Hosed-down cabinet doors need a seal under the handle's plastic frame, which is 64 mm square with 6 mm corner radii. Centred on the handle's axis, the door has a 30 mm hole. Four feet of the frame, 7.2 mm across on a 48 mm square and bored for the screws that come through the door, stand on the door and fix the gap at 2 mm. Openings in the frame's back reach out to 26.8 mm from the axis, level with it on both sides, and must lie inside an unbroken sealing border. The door is painted sheet steel, not always flat; 50,000 seals are used a year.

With the gap fixed at 2 mm by the feet, thickness sets the squeeze. Closed-cell EPDM foam 3 mm thick is pressed by a third, enough to follow uneven paint without bowing the frame. Foam also needs far less screw force than solid rubber would at that squeeze.

The outline is 62 mm square, so the edge stays hidden about 1 mm inside the frame. It leaves 31 − 26.8 = 4.2 mm of unbroken border outside the frame's openings. The centre hole matches the door's 30 mm.

Four 7.6 mm holes fit round the feet with 0.2 mm all round. The narrowest web, between such a hole and the outer edge, is 3.2 mm, which still cuts cleanly and survives handling.

The shape is flat, with no moulded lip, so a steel-rule die cuts it from sheet at little tool cost.

CAD program (FreeCAD, mm):

```python
"""Gasket. At its free thickness; the door squeezes it by a third"""

import FreeCAD as App
import Part
from FreeCAD import Vector

PLATE_R = 6
FIXING = 48
DOOR_HOLE = 30
GASKET = 62
GASKET_T = 3
GASKET_HOLE = 7.6


def both(x, y):
    return [(x, y), (-x, -y)]


def four(x, y):
    return both(x, y) + both(-x, y)


FIXINGS = four(FIXING / 2, FIXING / 2)

plate = Part.makeBox(GASKET, GASKET, GASKET_T, Vector(-GASKET / 2, -GASKET / 2, 0))
corners = [e for e in plate.Edges if abs(e.CenterOfMass.z - GASKET_T / 2) < 1e-6]
plate = plate.makeFillet(PLATE_R, corners)

holes = [Part.makeCylinder(DOOR_HOLE / 2, GASKET_T)]
for x, y in FIXINGS:
    holes.append(Part.makeCylinder(GASKET_HOLE / 2, GASKET_T, Vector(x, y, 0)))

result = plate.cut(holes)
Part.show(result)
```
